- Top and both sides of a 4U rack chiller, in a cabinet opening 450 wide and 177 high (mm).
- It closes over a base and two end panels, together 427.6 wide, 300 deep and 174.8 high.
- Positions on each side are (back from the front face, up from the underside).
- M4 nuts wait behind it at (35, 17), (35, 166.5), (265, 17) and (265, 166.5); on the right also at (162, 120.5).
- Rack ears screw through it, M4, at (16, 40/88/136).
- A lifting grip snaps into each side at (101, 136): body 88 x 20, lying level, snap wings 95.4 x 14, jaws 1.55 wide.
- Lifting: 17.3 kg filled x 9.81 x 4 / 2 = 340 N up on each grip.
- There is 230 V mains inside. The base and end panels are earthed, and the cover must be earthed to them through its screws.
- Other equipment sits close above and beside; air may pass only front to rear. The unit stands on its base.
- 2,000 a year, in sight when out of the cabinet.

One U of 1.2 mm steel DC01 covers top and sides with two bends and lifts off upward for service. It is turret punched, and powder coated because it shows.

- **No vents:** equipment stands close on these faces, so air let out here would heat it.
- **Grip openings:** each is a cross, 88.4 x 20.4 mm for the body and 95.8 x 14.4 mm for the wings, 0.2 mm clear all round. The grip lifts on the upper edge: 340 N / (88.4 x 1.2 mm) = 3.2 MPa, which is little for steel.
- **Thickness:** 1.2 mm leaves 0.35 mm in the grip's jaws for the coating and play.
- **Load path:** the grip sits toward the front, so the front cover screws and the ear screws take most of the lift.
- **Lower edges:** they end 2 mm above the underside, so the unit stands on its base and not on a cut edge.
- **Screw holes:** 5 mm for M4, so that holes and nuts meet after bending.
- **Earth:** powder insulates, and a cover coated all over could turn live if a mains wire came loose. So a ring 10 mm across is masked before coating, on the outside round each of the nine cover screw holes, and the screw heads, 8 mm across and up to 0.5 mm off centre, bear on bare steel. Up to 1.5 mm of it shows beside a head; a smear of contact grease keeps rust off.

CAD program (FreeCAD, mm):

```python
"""Cover."""

import FreeCAD as App
import Part
from FreeCAD import Vector

WIDTH, DEPTH, HEIGHT = 430, 300, 176
T, BEND_R = 1.2, 1.2  # sheet and inside radius
ROOF = HEIGHT - T
M4_WIDE = 5
GRIP_Y = 101
GRIP_Z = 136
GRIP_BODY = (88, 20)
GRIP_WINGS = (95.4, 14)
RIGHT = Vector(1, 0, 0)

# (y, z) on the sides. Before coating, mask 10 across on the outside round each COVER hole, for earth
COVER_Y, COVER_Z = 35, (17, 166.5)
COVER_FRONT = [(COVER_Y, z) for z in COVER_Z]
COVER_BASE, COVER_REAR = ([(DEPTH - COVER_Y, z)] for z in COVER_Z)
COVER_SHELF = (162, 120.5)
EAR_SCREWS = [(16, HEIGHT / 2 + z) for z in (-48, 0, 48)]


def block(xs, ys, zs):
    return Part.makeBox(xs[1] - xs[0], ys[1] - ys[0], zs[1] - zs[0], Vector(xs[0], ys[0], zs[0]))


def bent_block(half_width, ys, zs, r):
    """A block with its two top edges that run front to back rounded."""
    body = block((-half_width, half_width), ys, zs)
    edges = [
        e for e in body.Edges
        if abs(e.CenterOfMass.z - zs[1]) < 0.01 and abs(abs(e.CenterOfMass.x) - half_width) < 0.01
    ]
    return body.makeFillet(r, edges)


outside = bent_block(WIDTH / 2, (0, DEPTH), (2, HEIGHT), BEND_R + T)
inside = bent_block(WIDTH / 2 - T, (-1, DEPTH + 1), (0, ROOF), BEND_R)
cover = outside.cut(inside)

# Holes through both sides
cutters = [
    Part.makeCylinder(M4_WIDE / 2, WIDTH + 8, Vector(-WIDTH / 2 - 4, y, z), RIGHT)
    for y, z in COVER_FRONT + COVER_BASE + COVER_REAR + EAR_SCREWS
]
# The shelf screw is on the right only
cutters.append(Part.makeCylinder(M4_WIDE / 2, 8, Vector(WIDTH / 2 - 4, *COVER_SHELF), RIGHT))
for hole in cutters:
    cover = cover.cut(hole)

# Grip openings
for size in (GRIP_BODY, GRIP_WINGS):
    w, h = size[0] + 0.4, size[1] + 0.4
    cover = cover.cut(block(
        (-WIDTH / 2 - 1, WIDTH / 2 + 1),
        (GRIP_Y - w / 2, GRIP_Y + w / 2),
        (GRIP_Z - h / 2, GRIP_Z + h / 2),
    ))

result = cover.removeSplitter()
Part.show(result)
```
